A 10 mm shaft that steps tape through a bench machine needs its front bearing held. The bearing is a 6900: 22 mm outside, 6 mm wide.

Take the shaft's axis and the plane of the bearing's rear face as datum. The deck lies 65.5 mm below the axis, and 1 mm of that is kept for shims. Two M5 screws come up through the deck 17 mm either side of the axis, 5 mm in front of the datum plane, and reach about 9 mm above the shims. A hand knob on the shaft begins 11 mm in front of the plane.

The operator's hand puts up to 60 N across the bearing. The shaft must turn freely, so the bearing's height and squareness matter more than strength. 200 a year.

The knob leaves 11 mm, so I use a 10 mm upright of 6061. It is 54 mm wide and 88 mm high, with its foot 64.5 mm below the axis.

The bearing is pressed in from behind, into a seat 6 mm deep and 0.008 mm under its size. In front, the hole narrows to 18 mm, which leaves a shoulder 4 mm thick for the outer ring to stop against. Foot and seat are milled in one set-up, so the axis comes out parallel to the deck.

The load is mild: 60 N at 64.5 mm is 3.9 N m, which the two screws, 34 mm apart, take as about 114 N each. Their threads are 12 mm deep in the middle of the thickness, more than the screws reach. It is left bare.

The part in CadQuery (millimetres):

```python
"""Index support. It is drawn lying on its rear face: the origin is on the shaft's axis in that face, y points up and z to the front."""

import cadquery as cq

PITCH = {3: 0.5, 4: 0.7, 5: 0.8, 6: 1, 8: 1.25}
BEARING = {"685": (5, 6.9, 11, 5), "688": (8, 10.6, 16, 5), "698": (8, 11.5, 19, 6), "6900": (10, 13.8, 22, 6),
           "6001": (12, 17.1, 28, 8), "6803": (17, 19.9, 26, 5)}  # bore, inner ring, outside, width
SEAT = 0.008
LEAD_IN = 0.4
DRILL_POINT = 0.3
LOW_DECK = 120
AXIS_Z = 185.5  # the shaft's axis; like LOW_DECK and SUPPORT_TOP, a height above the bench
STAND_PITCH = 17
SUPPORT_T = 10
SUPPORT_W = 54
SUPPORT_TOP = 209
SHIM_T = 1


def fitted_bore(body, d, depth):
    """Bored or reamed, with a lead-in."""
    bore = cq.Workplane("XY").circle(d / 2).extrude(depth)
    return body.cut(bore).faces("<Z").edges("%CIRCLE").chamfer(LEAD_IN)


def tap_blind(m, depth):
    pitch = PITCH[m]
    core, drilled = (m - pitch) / 2, depth + 3 * pitch
    return (
        cq.Workplane("XY")
        .polyline([(0, 0), (m / 2, 0), (m / 2, depth), (core, depth), (core, drilled),
                   (0, drilled + 2 * DRILL_POINT * core)])
        .close()
        .revolve(360, (0, 0, 0), (0, 1, 0))
    )


def support(width, deck, feet, bearing, corner):
    """An upright that holds a bearing, pressed in from behind, and is screwed to a deck from below."""
    top, bottom = SUPPORT_TOP - AXIS_Z, deck + SHIM_T - AXIS_Z
    _, _, outside, seat_depth = BEARING[bearing]
    body = (
        cq.Workplane("XY")
        .box(width, top - bottom, SUPPORT_T, centered=(True, False, False))
        .translate((0, bottom, 0))
        .edges("|Z and >Y")
        .chamfer(corner)
    )
    body = fitted_bore(body, outside - SEAT, seat_depth)
    body = body.cut(cq.Workplane("XY").circle((outside - 4) / 2).extrude(SUPPORT_T))
    for x in feet:
        body = body.cut(tap_blind(5, 12).translate((x, bottom, SUPPORT_T / 2)))
    return body


result = support(SUPPORT_W, LOW_DECK, (-STAND_PITCH, STAND_PITCH), "6900", 0.5)
```
